When a serving robot backs into its dock, two sprung fingers must find two contact bars at its rear. This is one bar; 8,000 are needed a year.

Datum: the upright face of the insulating block behind the bar, on the robot's centre line.

- The block is 44 mm wide. It has two 3.4 mm holes, 13 mm either side of centre at the bar's mid-height, for M3 screws from behind. Its wall is 4 mm thick.
- An M3 ring terminal, 5.7 mm across, is screwed to the bar's back, clear of the block.
- The robot's skirt stands in front. Its outer face is 16 mm from the datum at the centre and 9 mm at 50 mm aside. The bar passes through a slot in it, 100.8 mm wide and 8.5 mm high at its narrowest, and must stand proud of the face.
- The second bar lies 28 mm away, centre to centre.
- The robot arrives up to 35 mm off to either side and 3 mm off in height.
- Current 5 A at 29.4 V. Backing in, the robot can push with 85 N, all on one end.
- Splashes from mopping.

Reach and sideways error set this bar's shape; 5 A asks little of it. It is 100 mm wide, so a finger 35 mm off centre still lands well inside the end. At 7.94 mm thick it covers 3 mm of height error, and 20 mm of air remains to the next bar.

The front edge is an arc, 22 mm from the block at the centre and 14 mm at the ends. It follows the skirt and stands 5 to 6 mm proud. Corners of 4 mm radius let a finger slide on without catching.

Brass conducts well and takes fine threads. The outline is laser-cut from plate, then nickel-plated against mop water. Three M3 holes are tapped 6 mm deep in the back edge: two at ±13 mm for the block, one at 32 mm for the terminal, outside the block's edge.

A push of 85 N at 45 mm bends the bar over the block's edge with 3.5 MPa (85 N x 23 mm / 551 mm³).

CAD program (build123d, mm):

```python
"""Dock contact."""

import math
from build123d import *

CONTACT_HALF = 50
CONTACT_T = 7.94
CONTACT_BACK = 202
CONTACT_NOSE = 224
CONTACT_THREAD, TERMINAL_Y = (6, 8), 32  # tapped and drilled depth; the lead's own screw


def facing(at, way, x_dir=None):
    """A plane through a point, with its normal along way."""
    return Plane(at, x_dir=x_dir or ((1, 0, 0) if abs(way[0]) < 1e-9 else (0, 1, 0)), z_dir=way)


def peg(plane, d, length, draft=0.5):
    """A round boss or core pin: d across on the plane, growing by the draft along its normal."""
    return Solid.make_cone(d / 2, d / 2 + length * math.tan(math.radians(draft)), length, plane) if draft else Solid.make_cylinder(d / 2, length, plane)


BLOCK_SCREW_Y = 13

nose = CONTACT_NOSE - CONTACT_BACK
with BuildPart() as contact:
    with BuildSketch() as plan:
        with BuildLine():
            Polyline((nose - 8, CONTACT_HALF), (0, CONTACT_HALF), (0, -CONTACT_HALF), (nose - 8, -CONTACT_HALF))
            ThreePointArc((nose - 8, -CONTACT_HALF), (nose, 0), (nose - 8, CONTACT_HALF))
        make_face()
        fillet(plan.vertices(), 4)
    extrude(amount=CONTACT_T / 2, both=True)
    for d, depth in zip((3, 2.5), CONTACT_THREAD):
        add([peg(facing((0, y, 0), (1, 0, 0)), d, depth, 0) for y in (-BLOCK_SCREW_Y, BLOCK_SCREW_Y, TERMINAL_Y)], mode=Mode.SUBTRACT)

result = contact.part
```
